Two of the four rotors on a 40 g toy quadcopter turn anticlockwise seen from above, and each needs a propeller that lifts 10 gf in a hover and about 17 gf at 31,000 rpm from 0.8 mN·m. Its 0.8 mm motor shaft stands 6 mm above the motor's face, the housing round it rises 1.3 mm above that face, and nothing may be higher than 8.5 mm above it. When the craft is folded, the next shaft, with a like propeller parked parallel, is 12.3 mm away along the craft and the side of the box is 11.6 mm away across it. Children will crash it and must be able to pull it off and push on a new one; 400,000 a year, on presses that do not fill blades thinner than about 0.8 mm.

A large disc needs the least power, so the two blades span 42.4 mm, which still parks at a slant inside the box. The chord grows to 7.2 mm at two thirds of the radius, or 6.9 seen from above. The pitch is 28 mm a turn, but over the inner half of the blade the slope is held to 0.42, or 23°.

Polypropylene bends in a crash where a stiffer plastic would snap. Square to their faces, the blades are about 0.87 mm thick near the hub and 0.85 far out (0.95 and 0.86 upright, as the program measures them), because the presses fill no blade much thinner; this costs some drag. A round nose and a 0.25 mm trailing edge win part of it back.

The hub's 0.75 mm bore is a push fit on the shaft, so a child can pull it off. It is blind and 4.2 mm deep: the shaft bottoms in it and keeps the hub 0.5 mm above the housing. The hub's top is exactly at the height limit.

CAD program (CadQuery, mm):

```python
"""Propeller A. Turns anticlockwise, seen from above."""

import math
import cadquery as cq

WALL = 0.9
SHAFT_D = 0.8
SHAFT_OUT = 6
MOTOR_FACE_Z = 21.5
SHAFT_END_Z = MOTOR_FACE_Z + SHAFT_OUT
PROP_R = 21.2
HUB_R, HUB_TOP_R, HUB_STEM_R, HUB_BORE = 2.05, 1.85, 1.5, 0.75
HUB_Z, HUB_TOP_Z, HUB_BAND = 23.3, 30, (24, 26.8)
BLADE_OUTLINE = [(0.8, 1.65), (3, 2.25), (5.4, 2.7), (8, 2.95), (10.7, 3.15), (12.5, 3.35), (14.3, 3.45), (15.9, 3.35), (17.3, 3.05), (18.7, 2.5), (19.8, 1.8), (20.7, 1), (PROP_R, 0.35)]  # radius, half chord as seen from above
BLADE_ROOT_Z, BLADE_CONING, BLADE_PITCH, BLADE_STEEPEST = 25.2, 0.145, 28, 0.42
BLADE_ROOT_T, BLADE_TIP_T, BLADE_THICKEST = 0.95, 0.85, 0.35  # the last as a share of the chord; thinner blades don't fill in the mould
BLADE_EDGE, BLADE_BEND_R = 0.25, 16  # the trailing edge's land, and the radius of the camber line
AEROFOIL = [(0.03, 0.6), (0.12, 0.9), (0.35, 1), (0.8, 0.8)]  # share of the chord from the round nose, share of the thickness


def on_camber(radius, y, above=0.0):
    """(y, z) on the camber line of the blade along +x, whose leading edge is toward +y."""
    slope = min(BLADE_PITCH / (2 * math.pi * radius), BLADE_STEEPEST)
    return y, BLADE_ROOT_Z + BLADE_CONING * radius + slope * y - y ** 2 / (2 * BLADE_BEND_R) + above


sections = []
for radius, half in BLADE_OUTLINE:
    thick = min(BLADE_ROOT_T + (BLADE_TIP_T - BLADE_ROOT_T) * radius / PROP_R, BLADE_EDGE / 2 + 2 * half * BLADE_THICKEST)
    stations = [(half * (1 - 2 * along), share * thick) for along, share in AEROFOIL] + [(-half, BLADE_EDGE)]
    back, face = ([on_camber(radius, y, way * t / 2) for y, t in stations] for way in (1, -1))
    section = (
        cq.Workplane("YZ", origin=(radius, 0, 0))
        .spline(back[::-1] + [on_camber(radius, half)] + face)
        .close()
    )
    sections.append(section.val())
blade = cq.Workplane(obj=cq.Solid.makeLoft(sections))

hub = (
    cq.Workplane("XZ")
    .polyline([(0, HUB_Z), (HUB_STEM_R, HUB_Z), (HUB_R, HUB_BAND[0]), (HUB_R, HUB_BAND[1]), (HUB_TOP_R, HUB_TOP_Z), (0, HUB_TOP_Z)])
    .close()
    .revolve(360, (0, 0), (0, 1))
    .faces(">Z").edges().fillet(0.3)
)
propeller = hub.union(blade).union(blade.rotate((0, 0, 0), (0, 0, 1), 180))
# the shaft bottoms in its bore, which keeps the hub off the motor's housing
propeller = propeller.faces("<Z").workplane(origin=(0, 0, HUB_Z)).cskHole(HUB_BORE, HUB_BORE + 0.5, 60, depth=SHAFT_END_Z - HUB_Z)
propeller = propeller.faces(">Z").workplane(origin=(0, 0, HUB_TOP_Z)).hole(SHAFT_D, HUB_TOP_Z - SHAFT_END_Z - WALL)

result = propeller
```
